A split pinion in a robot's forearm drive has one fixed half and one loose half, which springs turn against each other to take up play. Something has to keep the loose half from sliding off, and that is this part.

The loose half is 7 mm wide and turns by a fraction of a degree on a 40 mm boss, which stands 0.2 mm proud of it. Your part sits on the end of the boss. Six M5 screws on a 30 mm circle already pass through the boss and hold the pinion to its reducer; they can hold this too. A 4 mm setting pin is pulled out of the loose half past your part after assembly, 30 mm from the axis. The housing's wall is 8.8 mm from the end of the boss, and the screw heads need 5 mm of that. Side load is slight. It runs in grease. 1,500 a year.

A flat washer does the job: 52 mm across and 2 mm thick, laser-cut from DC01 sheet with six 5.5 mm holes on the 30 mm circle. The existing M5 screws clamp it to the boss, so it needs no fastener of its own.

Outside the 40 mm boss it overlaps the loose half by 6 mm all round. Because the boss stands 0.2 mm proud, the disc never pinches that half, and the springs can turn it freely.

The outer size is limited by the setting pin. Its hole begins 28 mm from the axis and the disc ends at 26 mm, so the pin can be drawn out with the disc in place. Disc and screw heads take 7 mm of the 8.8 mm before the wall.

The part in CadQuery (millimetres):

```python
"""Pinion disc."""

import cadquery as cq

CLEAR = {3: 3.4, 4: 4.5, 5: 5.5, 6: 6.6, 8: 9, 10: 11, 12: 13.5, 16: 17.5}
SPLIT_DISC = (52, 2)
R_PINION_BOLTS = (5, 30, 6)  # size, bolt circle diameter, count

size, bolt_circle, count = R_PINION_BOLTS
diameter, thick = SPLIT_DISC

plate = (
    cq.Workplane("XY")
    .circle(diameter / 2)
    .extrude(thick)
    .faces(">Z")
    .workplane(origin=(0, 0, thick))
    .polarArray(bolt_circle / 2, 0, 360, count)
    .hole(CLEAR[size])
)

result = plate
```
